Each track wheel of a mower turns on two ball bearings about a fixed axle, which is bolted between the two webs of a steel beam. This part fills the space between a web and the nearer bearing, and gives the wheel's seal a surface to run on.

- From the web's inner face to the bearing's inner ring: 10 mm.
- Axle: 19.98 mm diameter, ending 1 mm short of the web.
- Bearing inner ring: 20 mm bore, 28.6 mm outside. Nothing still may touch the parts outside it.
- Seal: for a 30 mm shaft, its lip 7 mm from the web. The seal is already in the hub when this part goes in.
- An M12 bolt clamps web, part and inner ring together with about 40 kN.
- Mud and water lie outside the seal.
- Yearly need: 3,600.

The clamp force settles the material. The end that meets the bearing may only touch the inner ring, so I make its face 26 mm across. The ring's bore has 1 mm corners, so the two touch only from 22 mm outward. That leaves 151 mm², and 40 kN over it is about 265 MPa. Mild steel yields at 235 MPa, so the collar is C45, which yields at 305 MPa even when only normalised.

It is turned and bored from bar, 10 mm long, with a 20.05 mm bore that slides over the axle. The outside is 30 mm for the seal and stays full size for 7.5 mm from the web, which just covers the lip at 7 mm. From there it tapers to the 26 mm nose. The taper also opens the seal's lip gently as the collar is pushed in, where a square edge could cut it.

Both ends of the bore are chamfered. Zinc plating protects the end that stands in the wet.

The seal needs a better surface than that. Turned, soft and plated, it would have spiral marks that can lead water under the lip, and mud would soon wear a groove in it. So the 30 mm surface is induction-hardened to 55 HRC and, after plating, plunge-ground to Ra 0.2 to 0.8 µm from 2 mm off the web up to the taper. Hard steel can crack from the hydrogen that it takes up in the plating bath, so the collars are baked straight after plating, before they are ground. The edge that grinding leaves at the taper is polished round, as the lip has to slide over it. Grinding also takes off the zinc there, so the surface is greased when the collar goes in.

CAD program (CadQuery, mm):

```python
"""Axle collar, steel C45, zinc plated. It bears on the beam's web at z = 0; its nose leads it through the seal and onto the bearing's inner ring."""

import cadquery as cq

BEAM_W = 62
BEAM_T = 4
BEARING_BORE = 20
BEARING_W = 14
BEARING_IN = 3  # from the wheel's middle to the shoulders of hub and axle
SEAL_D = 30  # induction-hardened to 55 HRC; after plating and baking, plunge-ground to Ra 0.2 to 0.8 from z = 2 up to the taper
COLLAR_L, COLLAR_BORE, COLLAR_NOSE = BEAM_W / 2 - BEAM_T - BEARING_IN - BEARING_W, BEARING_BORE + 0.05, 26  # the beam's webs spring open, and the bolts draw them onto the collars


def lathe_section(profile):
    """A turned piece's half section from corners (diameter, z)."""
    return cq.Workplane("XZ").polyline([(d / 2, z) for d, z in profile]).close()


collar = lathe_section([
    (COLLAR_BORE + 1, 0),
    (SEAL_D, 0),
    (SEAL_D, COLLAR_L - 2.5),
    (COLLAR_NOSE, COLLAR_L),
    (COLLAR_BORE + 1, COLLAR_L),
    (COLLAR_BORE, COLLAR_L - 0.5),
    (COLLAR_BORE, 0.5),
]).revolve(360, (0, 0), (0, 1))

result = collar
```
